Your part joins a turning tube to the pedestal of a wafer arm. The arm's heading depends on it, and it must go on without angular adjustment.

Heights start at the tube's shoulder; x and y are from its axis. Above the shoulder the tube is 18 mm outside, 14 mm inside and 10 mm long. A 3 mm notch in its +y side runs down from the top to 5.5 mm height. A fixed plate lies 0.5 mm below the shoulder. A lug on the shaft inside the tube turns from 14 mm up.

The pedestal sits on top, held by M4 screws at (−10.5, ±20.5) and (23.5, ±20.5) and located by 3 mm dowels at (−11, ±11).

The joint passes 2.7 N·m of torque and 7 N·m of tilt. Clean air; 200 wanted a year.

A split clamp grips the tube without play, and a key pin sets the angle. The block is milled from 6061-T6, 52.5 × 52 × 13 mm. Its height leaves 1 mm under the turning lug.

The 18 mm bore is reamed, and a 2.5 mm slit runs from the right edge through the bore. It ends 5.75 mm short of the left edge, which leaves a web as the hinge. One M5 screw at x = 14.5 closes it. Measured from the hinge, the screw has 1.7 times the bore's lever. To hold 2.7 N·m at 0.15 friction it needs only 2700 / (2 × 0.15 × 1.7 × 9) = 590 N, far below what an M5 gives.

A hole for a pressed 3 mm pin enters from the +y side, 7.5 mm up, so the pin stands in the tube's notch. The M4 threads go right through, and the dowel holes are reamed 6 mm deep for a press fit.

CAD program (build123d, mm):

```python
"""Pedestal base. Clocked on the spindle's end by the key pin, and clamped there for good before the pedestal goes on."""

from build123d import *

LEAD_IN = 0.3
PRESS = 0.02
UP = (0, 0, 1)
DOWN = (0, 0, -1)
FRONT = (0, -1, 0)
PITCH = {2: 0.4, 3: 0.5, 4: 0.7, 5: 0.8, 6: 1, 8: 1.25}
CLEARANCE = {2: 2.4, 3: 3.4, 4: 4.5, 5: 5.5, 6: 6.6}
COUNTERBORE = {3: 6, 4: 8, 5: 9, 6: 11}
POINT = 0.3  # height of a 118 degree drill point, in diameters
REAMING = 0.15  # left on the diameter by the drill
HEAD_RIGHT = 29.5
PEDESTAL_W, BASE_LEFT = 52, -23
BASE_Z = 15.5
PEDESTAL_Z = 28.5
PEDESTAL_SCREWS = [(x, y) for x in (-10.5, 23.5) for y in (-20.5, 20.5)]
PEDESTAL_DOWELS = [(-11, y) for y in (-11, 11)]
SLIT, BASE_SLIT_END, BASE_CLAMP_X, BASE_CLAMP_SEAT, BASE_CLAMP_Z = 2.5, -16, 14.5, 12, 21
KEY_PIN = 3
KEY_PIN_Z = 23
SPINDLE_TOP_D = 18


def level(points, z):
    return [(x, y, z) for x, y in points]


def into(points, way):
    """Places for screws, pins or cutters that go in along way."""
    return [Location(Plane(point, z_dir=-Vector(way))) for point in points]


def round_body(profile):
    """A solid of revolution from (diameter, z) along its outside."""
    rim = [(d / 2, 0, z) for d, z in profile if d]
    return Solid.revolve(Face(Wire.make_polygon([(0, 0, profile[0][1]), *rim, (0, 0, profile[-1][1])])), 360, Axis.Z)


def hole(points, way, *profile):
    """Round holes, from (diameter, depth) along their wall."""
    with Locations(*into(points, way)):
        add(round_body([(d, -depth) for d, depth in profile]), mode=Mode.SUBTRACT)


def tap(points, way, d, depth, blind=True):
    core, drilled = d - PITCH[d], depth + 3 * PITCH[d]
    hole(points, way, (d, 0), (d, depth), *([(core, depth), (core, drilled), (0, drilled + POINT * core)] if blind else []))


def ream(points, way, d, depth, blind=False):
    core, drilled = d - REAMING, depth + 1
    hole(points, way, (d + 2 * LEAD_IN, 0), (d, LEAD_IN), (d, depth), *([(core, depth), (core, drilled), (0, drilled + POINT * core)] if blind else []))


def counterbore(points, way, d, depth, seat=None):
    seat = seat or d + 0.5
    hole(points, way, (COUNTERBORE[d], 0), (COUNTERBORE[d], seat), (CLEARANCE[d], seat), (CLEARANCE[d], depth))


def slab(x0, x1, y0, y1, z0, z1, mode=Mode.ADD):
    with Locations((x0, y0, z0)):
        Box(x1 - x0, y1 - y0, z1 - z0, align=Align.MIN, mode=mode)


high = PEDESTAL_Z - BASE_Z
with BuildPart() as base:
    slab(BASE_LEFT, HEAD_RIGHT, -PEDESTAL_W / 2, PEDESTAL_W / 2, 0, high)
    ream([(0, 0, 0)], UP, SPINDLE_TOP_D, high)
    with BuildSketch():  # clamp slit
        with Locations(((HEAD_RIGHT + BASE_SLIT_END) / 2, 0)):
            SlotCenterToCenter(HEAD_RIGHT - BASE_SLIT_END, SLIT)
    extrude(amount=high, mode=Mode.SUBTRACT)
    counterbore([(BASE_CLAMP_X, PEDESTAL_W / 2, BASE_CLAMP_Z - BASE_Z)], FRONT, 5, PEDESTAL_W / 2, PEDESTAL_W / 2 - BASE_CLAMP_SEAT)
    tap([(BASE_CLAMP_X, 0, BASE_CLAMP_Z - BASE_Z)], FRONT, 5, 15)
    ream([(0, PEDESTAL_W / 2, KEY_PIN_Z - BASE_Z)], FRONT, KEY_PIN - PRESS, PEDESTAL_W / 2)
    tap(level(PEDESTAL_SCREWS, 0), UP, 4, high, blind=False)
    ream(level(PEDESTAL_DOWELS, high), DOWN, 3 - PRESS, 6, blind=True)

result = base.part
```
